A gear motor on the carriage of a rotary evaporator turns this screw in a nut that rests on a fixed bridge, and so lifts the head. Heights are from the floor of the coupling's socket, which travels with the carriage.

- Coupling: 12.1 mm socket, 14 mm deep, with a 4 mm cross hole 7 mm up.
- Drive: 240 rpm, 0.5 N m. The 130 mm stroke must take under 20 seconds.
- The head must stay put without power, even if friction in the thread falls to 0.1.
- The nut's seat is 190 mm up with the carriage lowered and 60 mm up with it raised. The nut reaches 9 mm below its seat and 10 mm above.
- If the head lands on an obstacle, the nut climbs its two guide posts up to 90 mm off its seat, where their heads stop it, and must stay fully engaged.
- Load: 150 N pull; up to 570 N push at the motor's rated torque.
- A lid lies 302 mm up.
- Steam rises from a water bath nearby.
- 1,000 a year.

Speed and self-locking pull the pitch in opposite directions. At 240 rpm a 1.5 mm pitch would need 22 seconds. A 4 mm lead on this diameter climbs at about 7 degrees, above the 5.7 degree friction angle, and would run down. A 12 x 2 thread takes 16 seconds and climbs at 3.3 degrees, so it holds.

The length follows from the nut's highest place: 190 mm to the seat, 90 mm of climb and 10 mm of nut make 290 mm. That leaves 12 mm under the lid.

When the head is blocked and the nut has climbed to the heads of its posts, the motor pushes on the screw as on a column. With a root of about 9.5 mm and 270 mm free, it would buckle only above 2,600 N even with one end quite free, against 570 N.

The thread is rolled on drawn rod, which needs a ductile bar; stainless 304 is that, and it does not rust in steam. The thread runs the full length, and the only other feature is a 4 mm hole, 7 mm from the foot, for the pin that carries torque and pull.

The model, in OpenSCAD:

```openscad
// Lead screw, foot down. z = 0 is the bench, with the carriage lowered; the floor of the coupling's socket is at LEAD_START.

$fn = 96;

STROKE = 130;
CARRIAGE_Z = 240;
CARRIAGE_H = 70;
CARRIAGE_TOP = CARRIAGE_Z + CARRIAGE_H;
BRIDGE_Z = CARRIAGE_TOP + STROKE;
BRIDGE_T = 10;
BRIDGE_TOP = BRIDGE_Z + BRIDGE_T;
LEAD_D = 12;
LEAD_START = 260;
CROSS_PIN = LEAD_START + 7;
NUT_POST_H = 100;
LEAD_TOP = BRIDGE_TOP + NUT_POST_H;  // the nut stays on the thread all the way up its posts
eps = 0.1;

module screw() {
    difference() {
        translate([0, 0, LEAD_START])
            cylinder(d = LEAD_D, h = LEAD_TOP - LEAD_START);
        translate([0, 0, CROSS_PIN])
            rotate([0, 90, 0])
                cylinder(r = 2, h = LEAD_D + 2 * eps, center = true);
    }
}

screw();
```
